Wanted: the small rocking block that grips a gramophone needle and passes its sideways shake to a lever blade. The datum is the rocking axis; the needle points forward, square to it.

- Needles are steel, 16 mm long, with shanks of 1.0 to 1.6 mm. The tip must lie 19 mm in front of the axis. A fresh one is fitted by hand for each side played.
- Two M3 screws with 90-degree points carry the block from left and right, between ears 8 mm apart.
- The blade is 0.6 mm thick and 6 mm high. It joins the block from 2 to 6 mm behind the axis, its inner face 1.8 mm to one side of the centre.
- The needle carries 1.25 N, and the record drags it with 0.35 N.
- Any looseness is heard; so is surplus mass.

3,000 a year.

Everything happens in a block of 6 x 6 mm brass bar, 16 mm long, which leaves 1 mm to each ear. Free-cutting brass drills cleanly at these sizes and takes solder.

The needle's hole is 1.65 mm wide and 7 mm deep, so 9 mm of needle stands out and the tip comes 19 mm in front of the axis. An M2 thread crosses the hole 7 mm in front of the axis, for a thumb screw that clamps any shank down to 1.0 mm. The thread has 2.2 mm of brass above the hole. A thin needle sits about 0.3 mm off centre, which I accept.

Each side has a 90-degree countersink of 1.6 mm, with a small relief hole, so the pivot points bear on the cone and not on their tips.

At the back, a step 4 mm long and 1.2 mm deep gives the blade a flat face to be soldered to.

The bar is sawn and milled, then drilled and tapped in one jig so that pivots and needle stay square. It is nickel-plated.

The part in CadQuery (millimetres):

```python
"""Needle chuck. The rocking axis runs along y at x = 37, z = 0; the needle points to +x."""

from math import radians, tan
import cadquery as cq

PIVOT_X = 37
CHUCK_W, CHUCK_X, THUMB_X = 6, (31, 47), 44
BAR_T = 0.6
BAR_Y = -2.1
BAR_IN = 4
NEEDLE_HOLE = 1.65
NEEDLE_IN = 7


def revolved(place, points):
    """The profile turned about the y axis of its workplane."""
    return place.polyline(points).close().revolve(360, (0, 0, 0), (0, 1, 0))


def drilled(place, d, depth):
    """Holes that end in the drill's point."""
    return revolved(place, [(0, 0), (d / 2, 0), (d / 2, -depth), (0, -depth - d / 2 / tan(radians(59)))])


def sunk(place, d):
    """Countersinks of 90 degrees."""
    return revolved(place, [(0, 0), (d / 2, 0), (0, -d / 2)])


needle_end = cq.Workplane(cq.Plane(origin=(CHUCK_X[1], 0, 0), xDir=(0, 1, 0), normal=(0, 0, -1)))
pivot_side = cq.Workplane("XY", origin=(PIVOT_X, CHUCK_W / 2, 0))
pivot_seat = drilled(pivot_side, 1, 0.9).union(sunk(pivot_side, 1.6))

bar_step = (
    cq.Workplane("XY")
    .box(BAR_IN, CHUCK_W, CHUCK_W, centered=(False, False, True))
    .translate((CHUCK_X[0], BAR_Y + BAR_T / 2 - CHUCK_W, 0))
)

chuck = (
    cq.Workplane("XY", origin=(sum(CHUCK_X) / 2, 0, 0))
    .box(CHUCK_X[1] - CHUCK_X[0], CHUCK_W, CHUCK_W)
    .cut(bar_step)
    .cut(drilled(needle_end, NEEDLE_HOLE, NEEDLE_IN))
    .faces(">Z")
    .workplane(origin=(THUMB_X, 0, 0))
    .hole(2)
    .cut(pivot_seat)
    .cut(pivot_seat.mirror("XZ"))
)

result = chuck
```
